This is the upper of two frame plates of a spraying drone, 300 a year; measure from the frame's centre, y aft. It lies on six 50 × 58 mm arm blocks centred at (±195, 0) and (±177.5, ±191.5), their length at 0° and 60° to the x axis, with M4 bolts at ±18 along and ±24.5 across; one block can bring 183 N·m of bending, shared with a like plate 50 mm below. M4 screws enter pillars at (±138, ±38 and ±98), (±58, −178, 112 and 290) and (±131, 146, 244 and 290). Through it pass a 248 × 224 tank at (0, −20), resting on pads at (±178, −98 and 58), a 230 × 130 battery at (0, 195), and electronics within x ±100 ahead of y = −200. Two M4 thumb screws hold the tank at (±167, 112). A battery latch turns 90° toward −x on an 8 mm post at (0, 290); shut, its 5 mm stop peg (radius 10.5) and 4 mm index pin (radius 20) lie straight aft.

The bending reaches the two plates as a couple 52 mm apart: 183/0.052 = 3.5 kN in the sheet's own plane. On four M4 bolts in 2 mm sheet that is 110 MPa of bearing stress, which 6061-T6 carries, so 2 mm is enough.

Laser cutting suits a flat part with this many holes. Block bolts get close 4.2 mm holes because they carry the arms; pillar screws get 4.5 mm.

The windows leave 4 mm round the tank, for a rubber edging, and 3 mm round the battery. Between them stays a 31 mm strip, which the middle pillars hold down. The outline swells to x = ±221 to cover the side blocks and draws in to ±200 between blocks. The front is cut back over the electronics.

The latch needs no separate stop: its peg runs in a curved slot, and two 4.3 mm holes index it shut and open. The thumb screws get holes for pressed-in nuts.

The part in CadQuery (millimetres):

```python
"""Top plate."""

import math
import cadquery as cq

SIDE_X, ROW_X, ROW_Y = 990, 575, 880  # rotor centres
ARM_LENGTH = 656  # from the fold's mating faces to the rotor shaft
ARMS = [
    ("right", (SIDE_X, 0), 0),
    ("rear right", (ROW_X, ROW_Y), 60),
    ("rear left", (-ROW_X, ROW_Y), 120),
    ("left", (-SIDE_X, 0), 180),
    ("front left", (-ROW_X, -ROW_Y), 240),
    ("front right", (ROW_X, -ROW_Y), 300),
]
CLEAR = {3: 3.4, 4: 4.5, 5: 5.5, 6: 6.6, 8: 8.5}  # clearance holes
FIT_HOLE = 4.2
CLINCH_HOLE = 5.4  # for M4 self-clinching nuts
SHEET = 2
PLATE_EDGE = [(164, -231), (217, -200), (200, -150), (200, -60), (221, -34), (221, 34), (200, 60), (200, 150), (217, 200), (164, 231), (144, 318)]
PLATE_CORNER = 6
HATCH_HALF, HATCH_Y = 104, -198  # the top plate is open over the distribution board
TANK_Y, TANK_DEPTH, SUMP_W = -20, 224, 248
TANK_PLAY = 4
BATTERY_Y = 195
BATTERY_SIZE = (230, 130, 330)
BATTERY_PLAY = 3
RAIL_X = 146
RAIL_BOLTS = [(-8, y) for y in (-98, -38, 38, 98)]  # near the inner wall, to leave the cables room
DIVIDER_BOLTS = (-58, 58)
LEG_YS = (-178, 290)
BAY_BOLT_X = 131
BAY_BOLT_YS = (146, 244, 290)
PILLAR_HOLE = 8.2
DIVIDER_YS = (LEG_YS[0], 112, LEG_YS[1])
BLOCK_AT = -139
BLOCK_BOLTS = [(x, y) for x in (-18, 18) for y in (-24.5, 24.5)]
TANK_CORNER = 10
LUG_X = 167
THUMB_Y = 112
CRADLE_SCREWS = [(s * BAY_BOLT_X, y) for s in (1, -1) for y in BAY_BOLT_YS[:2]]
LATCH_SWING = 90
PEG_R = 10.5
PEG_D = 5
PEG_PLAY = 0.5
PLUNGER_R = 20
PLUNGER_PIN = 4
PLUNGER_PLAY = 0.3
SIDES = (1, -1)


def both_sides(half):
    """The outline of which half is the right side, from front to back."""
    return [*half, *[(-x, y) for x, y in reversed(half)]]


PODS = [cq.Location((*centre, 0), (0, 0, 1), heading) for _, centre, heading in ARMS]
BLOCKS = [pod * cq.Location((BLOCK_AT - ARM_LENGTH, 0, 0)) for pod in PODS]
TANK_WINDOW = (SUMP_W + 2 * TANK_PLAY, TANK_DEPTH + 2 * TANK_PLAY)


def plan(place, x=0, y=0):
    p = (place * cq.Location((x, y, 0))).toTuple()[0]
    return round(p[0], 3), round(p[1], 3)


FRAME_BOLTS = [plan(block, *p) for block in BLOCKS for p in BLOCK_BOLTS]
BOX_SCREWS = [
    *[(s * (RAIL_X + x), y) for s in SIDES for x, y in RAIL_BOLTS],
    *[(x, y) for y in DIVIDER_YS for x in DIVIDER_BOLTS],
    *[(s * BAY_BOLT_X, BAY_BOLT_YS[2]) for s in SIDES],
]
PILLARS = [*BOX_SCREWS, *CRADLE_SCREWS]
THUMB_SCREWS = [(s * LUG_X, THUMB_Y) for s in SIDES]


def window(y, width, depth):
    return (
        cq.Workplane("XY", origin=(0, y, 0))
        .rect(width, depth)
        .extrude(SHEET)
        .edges("|Z")
        .fillet(TANK_CORNER)
    )


def plate_blank(nose):
    """What both plates share: the edge, the windows for tank and battery, and the through bolts."""
    return (
        cq.Workplane("XY")
        .polyline(both_sides([*nose, *PLATE_EDGE]))
        .close()
        .extrude(SHEET)
        .edges("|Z")
        .fillet(PLATE_CORNER)
        .cut(window(TANK_Y, *TANK_WINDOW))
        .cut(window(BATTERY_Y, BATTERY_SIZE[0] + 2 * BATTERY_PLAY, BATTERY_SIZE[1] + 2 * BATTERY_PLAY))
        .pushPoints(FRAME_BOLTS)
        .circle(FIT_HOLE / 2)
        .cutBlind(SHEET)
        .pushPoints(PILLARS)
        .circle(CLEAR[4] / 2)
        .cutBlind(SHEET)
    )


def polar(radius, angle):
    return radius * math.cos(math.radians(angle)), radius * math.sin(math.radians(angle))


def latch_slot():
    """The way of the latch's peg; with the slot's round ends it stops the latch at both ends of its swing."""
    short = math.degrees(PEG_PLAY / 2 / PEG_R)
    start, middle, end = 90 + short, 90 + LATCH_SWING / 2, 90 + LATCH_SWING - short
    outer = PEG_R + (PEG_D + PEG_PLAY) / 2
    inner = PEG_R - (PEG_D + PEG_PLAY) / 2
    return (
        cq.Workplane("XY", origin=(0, LEG_YS[1], 0))
        .moveTo(*polar(outer, start))
        .threePointArc(polar(outer, middle), polar(outer, end))
        .tangentArcPoint(polar(inner, end), relative=False)
        .threePointArc(polar(inner, middle), polar(inner, start))
        .tangentArcPoint(polar(outer, start), relative=False)
        .close()
        .extrude(SHEET)
    )


latch_holes = (
    cq.Workplane("XY", origin=(0, LEG_YS[1], 0))
    .circle(PILLAR_HOLE / 2)
    .polarArray(PLUNGER_R, 90, LATCH_SWING, 2)
    .circle((PLUNGER_PIN + PLUNGER_PLAY) / 2)
    .extrude(SHEET)
)

plate = (
    plate_blank([(HATCH_HALF, HATCH_Y), (HATCH_HALF + 20, PLATE_EDGE[0][1])])
    .pushPoints(THUMB_SCREWS)
    .circle(CLINCH_HOLE / 2)
    .cutBlind(SHEET)
    .cut(latch_holes)
    .cut(latch_slot())
)

result = plate
```
